Closes the bearings of a mower's skid plate from below and clamps the plate to their housing. Datum: the plate's underside, heights in mm.
- Plate: 1.5 thick, centre hole 20.5, three 3.9 holes on a 21 radius. This cover must centre it.
- Above the plate: a housing 54 across that takes three 3.5 x 13 thread-forming screws.
- Bearing 8 x 19, its lower face at +1.5. Only its outer ring, beyond a radius of 7.7, may be touched.
- A turning washer, 12 across, and a screw head hang in the middle, down to -1.7.
- At the lowest cut the floor is 14.5 below the datum. The cover slides over grass and earth.
- No water may reach the bearings from below.
- 60,000 a year.

Three jobs meet in one round moulding: to centre, to clamp and to seal.

A ring 20.2 mm across rises through the plate's 20.5 mm hole and centres it on the cover within 0.15 mm. It ends 0.1 mm short of the bearing and starts at a radius of 8.2, so it backs up the outer ring only. It doesn't reach into the housing, so only the screws centre cover and plate there: with 0.2 mm of play all round them in the plate's 3.9 mm holes, the plate may sit 0.2 mm off the bearings' axis. That does no harm: even at the cutting disc's 2300 rpm (241 rad/s) its 0.35 kg would pull with 0.35 x 0.0002 x 241² = 4 N, about its own weight.

Round it lies a groove 1.5 mm deep for an O-ring of 2 mm cord, which the plate squeezes by a quarter. That shuts the joint between cover and plate, but alone it doesn't keep the bearings dry: the screws pass outside the O-ring, and water can climb through the 0.2 mm of play round them in the plate and creep inward between plate and housing. So the housing's designer is asked for the same groove in its underside, from 12.9 to 15.7 mm in radius and 1.5 mm deep, with a second O-ring 26 x 2; only both rings together keep the water out. The groove would halve the housing's 3 mm flange just where it bends when the plate's edge strikes a root, so the flange is to be 1.5 mm thicker above it, out to a radius of 18 mm. The 3 mm flange, 54 mm across like the housing, spreads the pull of the three screws.

The middle is dished to clear the turning screw head. Its pocket is 3.2 mm deep, which leaves 1.5 mm under the head, and its floor is 2.3 mm thick. Outside, the dish reaches 5.5 mm below the plate, so 9 mm stay free under it at the lowest cut, and 8.6 under the screw heads. Its rounded edge rides over tufts.

PA6-GF30 is stiff enough to hold the squeeze and stands the rubbing.

The model, in CadQuery:

```python
"""Bearing cover. Its inner ring fits the skid plate's hole; the groove takes an O-ring. The plate's underside, the brief's datum, lies at z = 29.5."""

import cadquery as cq

WALL = 3
SKID_Z = 31
SKID_THICK = 1.5

top = SKID_Z - SKID_THICK
section = [(0, top - 5.5), (10.5, top - 5.5), (12, top - WALL), (27, top - WALL), (27, top), (15.7, top), (15.7, top - 1.5), (12.9, top - 1.5), (12.9, top), (10.1, top), (10.1, SKID_Z - 0.1), (8.2, SKID_Z - 0.1), (8, top - 3.2), (0, top - 3.2)]

cover = cq.Workplane("XZ").polyline(section).close().revolve(360, (0, 0, 0), (0, 1, 0))
cover = cover.faces("<Z").edges().fillet(2)
cover = cover.edges(cq.selectors.RadiusNthSelector(-1)).edges("<Z").fillet(1)

holes = (
    cq.Workplane("XY", origin=(0, 0, top - WALL))
    .polarArray(21, 90, 360, 3)
    .circle(3.9 / 2)
    .extrude(WALL, taper=0.6)
)

result = cover.cut(holes)
```
